The welded frame of a driverless 10 t carrier rests on two lengthwise beams. Please design the left one; we build 20 vehicles a year for outdoor work.

Datum: the middle of the beam's length, at the level where the cross members lie on it. End plates close it at ±1,800 mm. Axle brackets are welded under it at ±1,440 mm, 300 mm below the datum. Its centre line runs 150 mm from the vehicle's, and at least 120 mm must stay free between the two beams for cables.

A gearmotor stands on top, centred 1,340 mm forward on the beam's centre line. It has four M8 screws on 150 × 90 mm, length by width, and can be reached only from above.

The coils press on this beam with up to 33 kN at 125 mm forward, and 33 kN again at 1,055 mm behind.

The axle brackets and cross members fix a depth of 300 mm, and the end plates a length of 3,600 mm. Width and wall are free.

With supports at the axles, the two loads give 29 kN m at the forward one. A 300 × 150 × 10 hollow section has about 627 cm³, so it sees 46 MPa. S355 leaves ample margin for shocks and for the welds. A width of 150 mm also leaves 150 mm between the beams for cables.

A stock section only needs two square saw cuts. A closed section has no access for nuts, so the gearmotor's four M8 holes are tapped straight into the top wall. Its 10 mm give 1.25 diameters of thread. They are drilled in a jig before welding. The other walls stay whole.

The model, in CadQuery:

```python
"""Left main beam. The origin is the middle of the section, 150 mm below the brief's datum; x points forward and z up."""

import cadquery as cq

BEAM = (150, 300, 10)
BEAM_X = 1800
SHAFT_X = 1340
WORM_BOLTS = (150, 90)

width, height, wall = BEAM

bore = (
    cq.Workplane("XY")
    .box(2 * BEAM_X, width - 2 * wall, height - 2 * wall)
    .edges("|X")
    .fillet(wall)
)

beam = (
    cq.Workplane("XY")
    .box(2 * BEAM_X, width, height)
    .edges("|X")
    .fillet(2 * wall)
    .cut(bore)
)

worm_holes = (
    cq.Workplane("XY", origin=(SHAFT_X, 0, height / 2 - wall))
    .rarray(*WORM_BOLTS, 2, 2)
    .circle(8 / 2)
    .extrude(wall)
)

result = beam.cut(worm_holes)
```
